A throwaway filter cartridge needs a frame, 20,000 a year, that users lift in and out by hand, by two film tabs glued to the outside of its left and right walls. Heights run from its underside: it stands on a square rim 162.1 inside and 165.9 outside, within body walls 170.6 apart at 14 mm and 170.9 at 29, with 3 mm foam to be squeezed between, and a loose pad lies on top at 29 mm. Inside go a carbon layer 163.4 square and 10.5 high at the bottom and, above it, a pleated pack 163.2 wide, 160.6 long and 16 high, whose front and rear ends are sealed with liquid resin 4 mm deep; suction presses the whole down with up to 12 N.

Because the frame is thrown away with the filter and carries only 12 N, 1.5 mm card is enough. It is die cut as one strip, folded and wrapped round four corners, with no mould to pay for.

Outside it measures 166.6 square, which leaves 2.0 to 2.15 mm for the foam. Inside, 163.6 takes the pack and the carbon layer with 0.1 to 0.2 a side. The wall lands on the rim all round.

A flange folds in at the top and leaves a window 150 square. It reaches 6.8 mm in from the wall, so it keeps the pack in and walls in the 4 mm of resin. The flanges are mitred, and the small notches left at the corners are taped while the resin is poured. The strip closes with one butt seam in the middle of the rear wall, where the resin covers it beside the pack. It stands open by 0.2 mm until then, so it too is taped on the outside before the resin is poured.

CAD program (OpenSCAD, mm):

```openscad
// Cartridge frame.

$fn = 96;

FRAME_W = 166.6;
FRAME_H = 29;
FRAME_R = 4;
FRAME_T = 1.5;
FRAME_WINDOW = 150;
SEAM = 0.2;  // gap at the butt seam in the rear wall, and set-back of the flanges' mitres

half = FRAME_W / 2;
straight = FRAME_W / 2 - FRAME_R;
window = FRAME_WINDOW / 2;
eps = 0.01;

// quarter bend between wall and lip
function bend(r, from, to) = [
    for (i = [0 : $fn / 4])
        let (a = from + (to - from) * i / ($fn / 4))
        [half - 2 * FRAME_T + r * cos(a), FRAME_H - 2 * FRAME_T + r * sin(a)]
];

module flange_profile() {
    polygon(concat(
        [[half - FRAME_T, 0], [half, 0]],
        bend(2 * FRAME_T, 0, 90),
        [[window, FRAME_H], [window, FRAME_H - FRAME_T]],
        bend(FRAME_T, 90, 0)
    ));
}

module flange() {
    intersection() {
        rotate([90, 0, 0])
            linear_extrude(height = 2 * straight, center = true)
                flange_profile();
        // mitres
        translate([0, 0, -eps])
            linear_extrude(height = FRAME_H + 2 * eps)
                polygon([[SEAM, 0], [FRAME_W + SEAM, -FRAME_W], [FRAME_W + SEAM, FRAME_W]]);
    }
}

module wall() {
    linear_extrude(height = FRAME_H - 2 * FRAME_T)
        difference() {
            offset(r = FRAME_R) square(2 * straight, center = true);
            offset(r = FRAME_R - FRAME_T) square(2 * straight, center = true);
        }
}

module frame() {
    difference() {
        union() {
            wall();
            for (a = [0 : 90 : 270])
                rotate([0, 0, a]) flange();
        }
        translate([-SEAM / 2, half / 2, -eps])
            cube([SEAM, half, FRAME_H + 2 * eps]);
    }
}

frame();
```
